- Guides a tie-down shaft at the top of a centrifuge rotor and keeps it from coming out.
- Datum: the rotor's flat top, on its axis.
- Rotor: hole tapped M20 × 1, 10 mm deep, with a 19 mm bore below.
- Shaft: 10 mm, turns and slides by hand.
- On the shaft, a retaining ring that turns in a 16.2 mm circle has its top 16 mm below the datum when the rotor is clamped. It must be stopped after rising 8 mm.
- Knob: 11 mm above the datum when clamped, 44.6 mm wide underneath; it is fitted afterwards.
- Load: up to 62 N, if someone lifts the rotor by the knob.
- It must not work loose at 24,000 rpm, and is autoclaved at 121 °C.
- One per rotor, 150 a year.

The retaining ring is wider than the shaft and has to go in first, through the same hole. A separate threaded ring closes the hole behind it. It is turned from 303 stainless bar, which bears the shaft's rubbing and the autoclave.

The body reaches 8 mm below the rotor's top, exactly where the retaining ring must stop. The bore is 10.1 mm, so the shaft has 0.1 mm of play. A flange 21.5 mm wide and 1 mm thick lands on the rotor and sets the depth; a relief of 1.5 mm behind the thread lets it land flat.

Two 2 mm holes, 14.4 mm apart, take a pin spanner, so the thin flange needs no hexagon. They sit midway in the wall, with about 1.1 mm of metal on either side. Thread locker holds the bushing at speed.

The part in build123d (millimetres):

```python
"""Guide bushing."""

from build123d import *

THREAD_LEAD, RELIEF_W = 0.7, 1.5  # chamfer and relief of the fine threads
BUSH_FLANGE_D = 21.5
BUSH_FLANGE_H = 1
BUSH_THREAD = 20
BUSH_L = 8
BUSH_BORE = 10.1
SPANNER_D, SPANNER_R, SPANNER_DEPTH = 2, 7.2, 2.5  # for a pin spanner
BUSH_NECK_R = BUSH_THREAD / 2 - THREAD_LEAD


def outline(*corners):
    """A closed face through corners (x, y) or (x, y, radius)."""
    with BuildSketch() as sketch:
        Polygon(*[c[:2] for c in corners], align=None)
        for x, y, radius in (c for c in corners if len(c) == 3):
            fillet(sketch.vertices().sort_by_distance((x, y))[0], radius)
    return sketch.sketch


def bushing_section():
    thread, flange, bore = BUSH_THREAD / 2, BUSH_FLANGE_D / 2, BUSH_BORE / 2
    return outline(
        (bore, -BUSH_L), (BUSH_NECK_R, -BUSH_L), (thread, THREAD_LEAD - BUSH_L), (thread, -RELIEF_W), (BUSH_NECK_R, -RELIEF_W),
        (BUSH_NECK_R, 0), (flange, 0), (flange, BUSH_FLANGE_H), (bore, BUSH_FLANGE_H))


with BuildPart() as bushing:
    with BuildSketch(Plane.XZ):
        add(bushing_section())
    revolve(axis=Axis.Z)
    with Locations((0, 0, BUSH_FLANGE_H)), PolarLocations(SPANNER_R, 2):
        Hole(SPANNER_D / 2, SPANNER_DEPTH)

result = bushing.part
```
